Inside each outer wing of a drone, two carbon strips 10 mm wide and 3 mm thick lie against the upper and lower skins. They need a member between them to make them work as one beam.

- Line: from y 591 at the wing root to y 628 at 1,114 mm out (y aft from the nose tip).
- Free height between the strips: about 29 mm at the root, 18 mm at the outer end. Of this, 6.7 and 3.7 mm lie below the wing's datum, the plane in which its skins meet. The tip piece begins at 1,104 mm.
- Ribs, 3 mm thick, cross at 1.8, 145, 290, 516, 720 and 920 mm out. Each is slotted from below up to 7 mm above the wing's datum and is lowered into place.
- A joiner tube, bonded into the first three ribs, ends 296 mm out. It alone carries the wing's bending into the fuselage, since the strips end at the root. In a 3 g pull-up the shear at the tube's outer end is about 240 N, and the bending moment about 115 N m.
- A 3 mm cable crosses at a slant near 393 mm out, 7 mm above the datum.

Make 200 a year, left and right alike if possible.

The strips take the bending, so this part only has to carry shear and hold them apart. It is a 6 mm birch plywood web, which bonds to the strips along its edges and to the ribs in its slots.

It is laser cut to the tapering gap, about 29 mm high at the root and 18 at the tip, with a thin glue line above and below.

Five slots, and a step at the root end for the first rib, open upward from 7 mm above the datum and meet the ribs' own slots. The slots are 3.4 mm wide, which leaves room for glue and for the slight slant of the spar. Under the slots at 145 and 290 mm about 13.4 mm of web remain. Outboard of the joiner tube the average shear is at most 240/(6 x 13.4) = 3 MPa.

Inboard it is higher. The strips must hand their 115 N m to the tube between the ribs at 290 and 1.8 mm, which puts 115/0.288 = 400 N on the web, on average. Under the slot at 145 mm a 3 mm web would see 400/(3 x 13.4) = 10 MPa, and birch plywood bears only about 9.5 MPa. So the web is 6 mm thick, which brings the shear down to 5 MPa. The ribs' designer is asked to widen their slots for it by 3 mm, to 6.4 mm.

A rounded opening of 30 x 6 mm passes the cable. It lies between two ribs, away from the slots.

The web has no handed features, so turned round it serves the other wing.

The part in build123d (millimetres):

```python
"""Wing spar. The shear web between the caps; the ribs are slotted into it.

Drawn lying flat: x runs outward along the spar from the wing root, y up from the wing's datum, z through the thickness."""

import math
from bisect import bisect
from functools import cache
from build123d import *

PLY = 3
BOND = 0.2
SEAM = 0.3
WING = ((0, 461, 779, 26, 10), (280, 463, 783, 25.5, 9.8), (540, 472, 784, 24.5, 9.4), (760, 488, 785, 23, 8.8), (940, 515, 785, 20.5, 8), (1114, 561, 785, 17.5, 6.8))
WING_END = WING[-1][0]  # the raised tip is a piece of its own, since the shop forms skins with a flat rim only
RIBS = {"A": PLY / 2 + SEAM, "B": 145, "C": 290, "D": 516, "E": 720, "F": 920}
SPAR_Y, SPAR_END, CAP_W, CAP_T, SPAR_LAP, SPAR_WAY = (591, 628), WING_END - 10.2, 10, 3, 7, (378, 408)  # a plywood web between two carbon caps
SLOT = PLY + BOND
SPAR_T = 2 * PLY  # a single ply would be too weak in shear beside the joiner, under the slot of rib B


@cache
def curve(rows):
    """A natural cubic spline through the rows: gives their other columns at any value of the first."""
    xs, steps = [r[0] for r in rows], [b[0] - a[0] for a, b in zip(rows, rows[1:])]
    columns = []
    for ys in list(zip(*rows))[1:]:
        bends = [0.0] * len(rows)
        for _ in range(40):
            for k in range(1, len(rows) - 1):
                kink = (ys[k + 1] - ys[k]) / steps[k] - (ys[k] - ys[k - 1]) / steps[k - 1]
                bends[k] = (6 * kink - steps[k - 1] * bends[k - 1] - steps[k] * bends[k + 1]) / (2 * (steps[k - 1] + steps[k]))
        columns.append((ys, bends))

    def at(x):
        k = min(max(bisect(xs, x) - 1, 0), len(steps) - 1)
        b = (x - xs[k]) / steps[k]
        a = 1 - b
        return [a * ys[k] + b * ys[k + 1] + ((a**3 - a) * m[k] + (b**3 - b) * m[k + 1]) * steps[k] ** 2 / 6 for ys, m in columns]
    return at


def spaced(a, b, steps):
    return [a + (b - a) * k / steps for k in range(steps + 1)]


def aerofoil(y, leading, trailing):
    u = (y - leading) / (trailing - leading)
    return 6.6 * u * (1 - u) * (abs(1 - u) + 0.02)


def panel_form(rows):
    row = curve(rows)

    def form(x, y, side):
        leading, trailing, up, down = row(x)[:4]
        return (up if side > 0 else down) ** 2 * aerofoil(y, leading, trailing)
    return form


wing_form = panel_form(WING)


def height(form, x, y, side):
    return side * math.sqrt(max(form(x, y, side), 0))


def aim(origin, z_dir, x_dir=None):
    return Location(Plane(origin, x_dir=x_dir, z_dir=z_dir))


SPAR_RUN = Vector(WING_END, SPAR_Y[1] - SPAR_Y[0]).normalized()
SPAR = aim((0, SPAR_Y[0], 0), (SPAR_RUN.Y, -SPAR_RUN.X, 0), SPAR_RUN)


def plate(sketch, thick=PLY):
    with BuildPart() as part:
        add(sketch)
        extrude(amount=thick / 2, both=True, dir=(0, 0, 1))
    return part.part


def window(x0, x1, y0, y1, radius=0.0):
    """An opening in the sketch being built."""
    with Locations(((x0 + x1) / 2, (y0 + y1) / 2)):
        if radius:
            RectangleRounded(abs(x1 - x0), abs(y1 - y0), radius, mode=Mode.SUBTRACT)
        else:
            Rectangle(abs(x1 - x0), abs(y1 - y0), mode=Mode.SUBTRACT)


def spar_point(run, side, inset):
    """A point of the spar's outline, so far inside the skin that lies over or under a cap."""
    edges = [(SPAR * Pos(run, 0, across)).position for across in (-CAP_W / 2, CAP_W / 2)]
    return run, side * (min(abs(height(wing_form, p.X, p.Y, side)) for p in edges) - BOND / 2 - inset)


def spar_band(first, second):
    """The outline between two such lines, from the root to the tip."""
    a, b = ([spar_point(run, *line) for run in spaced(2 * SEAM, SPAR_END, 12)] for line in (first, second))
    with BuildSketch() as sketch:
        with BuildLine():
            for points in (a, b):
                Spline(*points)
            for end in (0, -1):
                Line(a[end], b[end])
        make_face()
    return sketch.sketch


with BuildSketch() as sketch:
    add(spar_band((1, CAP_T + BOND / 2), (-1, CAP_T + BOND / 2)))
    for x in RIBS.values():
        window(x / SPAR_RUN.X - SLOT / 2 - BOND / 2, x / SPAR_RUN.X + SLOT / 2 + BOND / 2, SPAR_LAP, 50)
    window(*SPAR_WAY, SPAR_LAP - 3, SPAR_LAP + 3, 2.9)  # for the light's lead

result = plate(sketch.sketch, SPAR_T)
```
